The two drive wheels of a delivery robot ride on separate sprung carriers. This part makes them rise and droop together, so that the tall column above doesn't roll. Datum: middle of the wheel axle; x across, y to the rear, z up from the floor, in mm.

- Two plastic pipe clamps (DIN 3015-1 size 1, any bore from 6 to 12) let it turn about a line at y -80, z 71.5. They are 30 wide, centred at x ±75.
- Each carrier has a 6 thick plate with its inner face at x ±125 and the carrier right behind it. A level slot at y 0, z 66 will be cut to suit the part, with 4 of room fore and aft.
- The wheels move 15 up and 18 down.
- Across a 10° ramp one slot is pushed up by 65 N and the other down. Their heights may then differ by 2.
- Damp floors. 2,000 a year.

A torsion bar with an arm at each end does this in one piece. Its arms are 80 mm long, so 65 N twists it with 5.2 N·m. A 10 mm bar, 212 mm between the arms, turns 5,200 × 212 / (80,000 × 982) = 0.014 rad, which is 1.1 mm at the slots. Bending brings that to about 1.5 mm. An 8 mm bar has 0.41 of the stiffness and would give 3.7, over the limit.

I bend it red-hot from C45 bar, all in one plane, and zinc it against damp. The arms stand at x ±106. With a 15 mm bend radius the curve starts at 91, 1 mm outside the clamp. Bent cold, the bar could crack there: its outside stretches by 5/15, or 33%, and C45 breaks at about 16% in a tensile test. The ends turn outward to ±130.5, so they reach 5.5 mm into the plates and stop 0.5 mm short of the carriers. At full droop they swing 3.3 mm forward, which the slots allow. Chamfers of 0.5 mm help them in.

CAD program (CadQuery, mm):

```python
"""Roll bar. A torsion bar with two arms, whose ends point out into the slots of the carriers' plates.

It is drawn flat: the origin lies on the clamps' line, midway between them, and the arms point to +y.
In place the arms fall by 3.9 degrees toward the slots.
"""

import math
import cadquery as cq

CHAMFER = 0.5
BOTTOM_Z = 85
BAR_D, BAR_Y, BAR_ARM_X, BAR_END_X, BAR_END_Z, BAR_BEND = 10, -80, 106, 130.5, 66, 15
BAR_CLAMP = (30, 37, 13.5)
BAR_Z = BOTTOM_Z - BAR_CLAMP[2]
BAR_ARM = math.hypot(BAR_Y, BAR_END_Z - BAR_Z)

path = (
    cq.Workplane("XY")
    .moveTo(-BAR_END_X, BAR_ARM)
    .lineTo(-BAR_ARM_X - BAR_BEND, BAR_ARM)
    .tangentArcPoint((BAR_BEND, -BAR_BEND))
    .lineTo(-BAR_ARM_X, BAR_BEND)
    .tangentArcPoint((BAR_BEND, -BAR_BEND))
    .lineTo(BAR_ARM_X - BAR_BEND, 0)
    .tangentArcPoint((BAR_BEND, BAR_BEND))
    .lineTo(BAR_ARM_X, BAR_ARM - BAR_BEND)
    .tangentArcPoint((BAR_BEND, BAR_BEND))
    .lineTo(BAR_END_X, BAR_ARM)
)
bar = (
    cq.Workplane("YZ", origin=(-BAR_END_X, BAR_ARM, 0))
    .circle(BAR_D / 2)
    .sweep(path)
    .faces("<X or >X")
    .edges()
    .chamfer(CHAMFER)
)

result = bar
```
